At the end of a fast robot arm, a rotary ball screw nut must be carried on four cast posts, in line with a second nut below.

Needs, measured from the post tops and the shaft's axis:
- The posts have M4 threads, 12 mm deep, at x = ±14 and y = ±44 mm. Their inner sides are bored to 82 mm, 2.5 mm deep.
- The nut's bearing has a flange 71.96 mm across and 6 mm thick, with six M4 clearance holes on a 64 mm circle. Its underside sits 8 mm up.
- A 46.5 mm pulley hangs on the nut, its upper end 3 mm below the post tops. Nut and pulley must lift out together.
- Concentric with the posts' bore within 0.1 mm.
- Axial load is 390 N, up or down.
- Low mass matters.
- 1,500 a year.

The plate's main task is to keep two nuts on one shaft in line, so it locates on diameters and not on its screws. A register of 81.96 mm, 2 mm deep, enters the posts' bore. A 72 mm recess, 2 mm deep, takes the bearing's flange. Each has 0.04 mm of play, or 0.02 mm to a side. But the posts hold the register only near the y-axis, so along x it can shift 0.02 × 46.2 / 14 = 0.066 mm, where 46.2 mm is the posts' distance from the shaft's axis. With 0.02 mm more at the flange, the nut is at most 0.086 mm off centre. That meets the 0.1 mm, with little to spare, so the play must not exceed 0.04 mm at either.

All this is round, so it is turned from 6061-T6 bar, then drilled and tapped. Steel would weigh three times as much at the arm's end.

The disc is 10 mm thick. Under the recess, with the register, 10 mm of metal remains for the six M4 threads. The load is only 390 / 4 = 98 N on each post.

The outside is 104 mm, which leaves 3.6 mm beyond the post holes. A 48 mm bore lets the 46.5 mm pulley pass.

The part in build123d (millimetres):

```python
"""Nut plate."""

from math import cos, radians, sin
from typing import NamedTuple
from build123d import *

DOWN = (0, 0, -1)
CUT = Mode.SUBTRACT
PITCH = {3: 0.5, 4: 0.7, 5: 0.8, 6: 1, 8: 1.25, 10: 1.5, 12: 1, 16: 1, 20: 1, 32: 1.5}
PLAY = 0.04  # off every spigot
SEAT_DEPTH = 2  # of every pilot recess
NOSE_POSTS = [(x, y) for x in (-14, 14) for y in (-44, 44)]  # about the shaft
NUT_FLANGE = 72
NUT_PCD = 64
NUT_PLATE_D, NUT_PLATE_T, REGISTER_D = 104, 10, 82


def polar(r, angle, centre=(0, 0)):
    return centre[0] + r * cos(radians(angle)), centre[1] + r * sin(radians(angle))


def circle_of(pcd, count, start=0, centre=(0, 0)):
    return [polar(pcd / 2, start + 360 * k / count, centre) for k in range(count)]


def on(z, spots, centre=(0, 0)):
    return [(x + centre[0], y + centre[1], z) for x, y in spots]


class Holes(NamedTuple):
    """Like holes: their mouths, the way into the metal, size, depth, kind and counterbore."""
    spots: list
    way: tuple
    d: float
    depth: float
    kind: str = "clear"  # clear, reamed, faced (flat-bottomed), tapped (through) or blind (tapped)
    head: float = 0
    sunk: float = 0


NUT_PLATE_HOLES = {
    "posts": Holes(on(NUT_PLATE_T, NOSE_POSTS), DOWN, 4.5, NUT_PLATE_T),
    "screw nut": Holes(on(NUT_PLATE_T - SEAT_DEPTH, circle_of(NUT_PCD, 6, 30)), DOWN, 4, NUT_PLATE_T, "tapped"),
}


def stepped(z, *steps, edge=0.4, bore=False):
    """A turned outline as (diameter, z) points: from z through steps of (diameter, end), with a lead-in on each outer corner but a groove's."""
    way, points = -1 if bore else 1, []
    grooves = [n for n in range(1, len(steps) - 1) if way * steps[n][0] < min(way * steps[n - 1][0], way * steps[n + 1][0])]
    for k, (d, end) in enumerate(steps):
        before, after = (edge if not 0 <= n < len(steps) else min(edge * (n not in grooves), max(way * (d - steps[n][0]) / 2, 0)) for n in (k - 1, k + 1))
        points += [(d - 2 * way * before, z), (d, z + before), (d, end - after), (d - 2 * way * after, end)]
        z = end
    return list(dict.fromkeys((round(d, 3), round(z, 3)) for d, z in points))


NUT_PLATE = stepped(-SEAT_DEPTH, (REGISTER_D - PLAY, 0), (NUT_PLATE_D, NUT_PLATE_T)), stepped(-SEAT_DEPTH, (48, NUT_PLATE_T - SEAT_DEPTH), (NUT_FLANGE, NUT_PLATE_T), bore=True)


def turned(outside, bore=(), mode=Mode.ADD):
    bore = list(bore) or [(0, outside[-1][1])]
    closing = [(0, outside[0][1])] if bore[0][0] == 0 else []
    with BuildSketch(Plane.XZ) as section:
        Polygon(*[(d / 2, z) for d, z in [*outside, *bore[::-1], *closing]], align=None)
    revolve(section.sketch, Axis.Z, mode=mode)


def drill(table):
    for holes in table.values():
        cuts = [(holes.d, holes.depth)] + [(holes.head, holes.sunk)] * bool(holes.head)
        if holes.kind == "blind":
            cuts.append((holes.d - PITCH[holes.d], holes.depth + 2.5 * PITCH[holes.d]))
        with Locations(*[Plane(spot, z_dir=holes.way) for spot in holes.spots]):
            for d, depth in cuts:
                Cylinder(d / 2, depth, align=(Align.CENTER, Align.CENTER, Align.MIN), mode=CUT)


profile = NUT_PLATE
holes = NUT_PLATE_HOLES

with BuildPart() as part:
    turned(*profile)
    drill(holes or {})

result = part.part
```
